- One of two hinged blades of a drone rotor that turns clockwise, seen from above. Spinning throws it open; for the pocket it folds back over the arm.
- Datum: the blade's pivot, at mid-height of its gap in the hub. The rotor axis is 7.25 mm away.
- Hub: a post of 3 mm in a gap 2.2 mm high. A boss of 4.4 mm stands on the rotor axis, and the blade must stop against it 108° from open.
- The arm's flat roof lies 3.5 mm below the datum and reaches 14.5 mm from the rotor axis. The folded blade passes over it.
- Lift: 0.225 N a blade at 7,750 rpm.
- Tip at most 65 mm from the rotor axis.
- It hits walls and fingers, and users replace it.
- 800,000 a year.

Beginners' crashes ask for a blade that gives way and springs back, so it is moulded in PP, 0.74 mm thick. Low mass also helps at the pivot. About 0.48 g at 28 mm radius and 812 rad/s pulls with 9 N, only 1.2 MPa across the eye's two sides.

The tip lies 57.7 mm from the rotor axis; a wide disc needs less power for the same lift. The chord is widest near the root, about 16 mm, and narrows outward.

Folding limits the pitch near the root. There the trailing edge lies 9.3 mm behind the pivot's line. At a full 16° it would hang 2.7 mm down, and with camber and half the thickness 3.7 mm, which is more than the 3.5 mm down to the arm's roof. So the pitch starts at zero and reaches 16° only 22 mm out, beyond the roof.

The eye is 2 mm high with a 3.2 mm hole, loose enough to swing open freely. Its shoulder meets the boss at the end of the fold.

A raised A on the upper face marks the blade's hand. It is 3 mm high and 0.2 mm proud, 12 mm out from the pivot, where the hub doesn't cover it. The drone's anticlockwise rotors take a mirror-image blade with the same eye, and a user who fits that one here gets a blade that pushes down, and a drone that tips over at take-off. The designer of the anticlockwise blade is asked for a B of the same size in the same place. The eye still takes either blade, so the user's instructions must give the hubs' places by the same letters: A at the front left and rear right, B at the other two.

CAD program (CadQuery, mm):

```python
"""CW blade."""

import math
import cadquery as cq

PLAY = 0.1  # between mouldings that move, a side
EYE_T = 2
HUB_R = 3.6
POST_D = 3
BLADE_T = 0.74
BLADE_LEAD = [(2.6, 3.2), (4.4, 5.4), (10, 6.4), (20, 5.9), (34, 4.4), (49.8, 2.5)]  # along the span, toward the leading edge
BLADE_TRAIL = [(49.3, -6), (36, -6.7), (24, -7.9), (14, -9.3), (8.5, -8.2), (4.4, -5.4), (2.6, -3.2)]
BLADE_TIP = (50.3, -4)
BLADE_PITCH = [(0, 0, 0), (5, 3, 0.002), (10, 8, 0.004), (15, 12.5, 0.005), (22, 16, 0.007), (32, 15.5, 0.008), (42, 14, 0.007), (52, 13, 0.006)]  # span, degrees, camber
MARK = [(10.5, -1.5), (13.5, -0.3), (13.5, 0.3), (10.5, 1.5), (10.5, 0.95), (11.1, 0.71), (11.1, -0.71), (10.5, -0.95)]  # an A, its head toward the tip
MARK_HOLE, MARK_PROUD = [(11.6, -0.51), (12.87, 0), (11.6, 0.51)], 0.2


def tangent(a, b):
    """The straight run of a belt from circle a to circle b, each (x, y, radius); a negative radius lies outside the belt."""
    dx, dy = b[0] - a[0], b[1] - a[1]
    angle = math.atan2(dy, dx) - math.asin((b[2] - a[2]) / math.hypot(dx, dy))
    left = (-math.sin(angle), math.cos(angle))
    return [(x - left[0] * r, y - left[1] * r) for x, y, r in (a, b)]


def belt(plane, circles):
    """The outline of a belt laid anticlockwise round circles."""
    runs = [tangent(a, b) for a, b in zip(circles, [*circles[1:], circles[0]])]
    path = plane.moveTo(*runs[0][0])
    for (_, end), (following, _) in zip(runs, [*runs[1:], runs[0]]):
        path = path.lineTo(*end).tangentArcPoint(following, relative=False)
    return path.close()


def blade_camber(span, pitch, camber, rise, reach=12):
    """The middle line of the blade's section, for an anticlockwise rotor: the leading edge is +y."""
    return cq.Edge.makeSpline(
        [cq.Vector(span, y, rise + y * math.tan(math.radians(pitch)) - camber * y * y) for y in (-reach, 0, reach)],
        parameters=[0, 0.5, 1],
    )


def blade_sheet():
    wires = []
    for row in BLADE_PITCH:
        half = BLADE_T / 2 / math.cos(math.radians(row[1]))
        upper, lower = blade_camber(*row, half), blade_camber(*row, -half)
        wires.append(cq.Wire.assembleEdges([
            upper,
            cq.Edge.makeLine(upper.endPoint(), lower.endPoint()),
            lower,
            cq.Edge.makeLine(lower.startPoint(), upper.startPoint()),
        ]))
    return cq.Workplane(obj=cq.Solid.makeLoft(wires))


def make_ccw_blade():
    blade = (
        cq.Workplane("XY", origin=(0, 0, -5))
        .spline(BLADE_LEAD)
        .lineTo(*BLADE_TIP)
        .lineTo(*BLADE_TRAIL[0])
        .spline(BLADE_TRAIL[1:], includeCurrent=True)
        .close()
        .extrude(10)
        .intersect(blade_sheet())
    )
    hub = belt(
        cq.Workplane("XY", origin=(0, 0, -EYE_T / 2)),
        [(0, 0, HUB_R - 0.1), (4.2, -0.3, 3.4), (7, -0.3, 1.9), (4.2, 0.1, 3.2)],
    ).extrude(EYE_T)
    recess = (
        cq.Workplane("XY", origin=(0, 0, EYE_T / 2 - 0.45))
        .polyline([(3.9, -2.5), (7.6, -1.2), (7.6, 0.6), (3.9, 2.3)])
        .close()
        .extrude(EYE_T / 2 + 0.45)
        .edges("|Z and <X").fillet(0.4)
        .edges("|Z and >X").fillet(0.9)
    )
    eye = cq.Workplane("XY", origin=(0, 0, -EYE_T)).circle(POST_D / 2 + PLAY).extrude(2 * EYE_T)
    return blade.union(hub).cut(recess).cut(eye)


def hand_mark():
    """The letter of the clockwise hand, raised on the upper face of the mirrored blade."""
    raised = blade_sheet().translate((0, 0, MARK_PROUD)).mirror("XZ")
    letter = (
        cq.Workplane("XY", origin=(0, 0, -5))
        .polyline(MARK).close()
        .polyline(MARK_HOLE).close()
        .extrude(10)
    )
    return raised.intersect(letter)


part = make_ccw_blade()

result = part.mirror("XZ").union(hand_mark())  # after the mirroring, as the other hand has its own letter
```
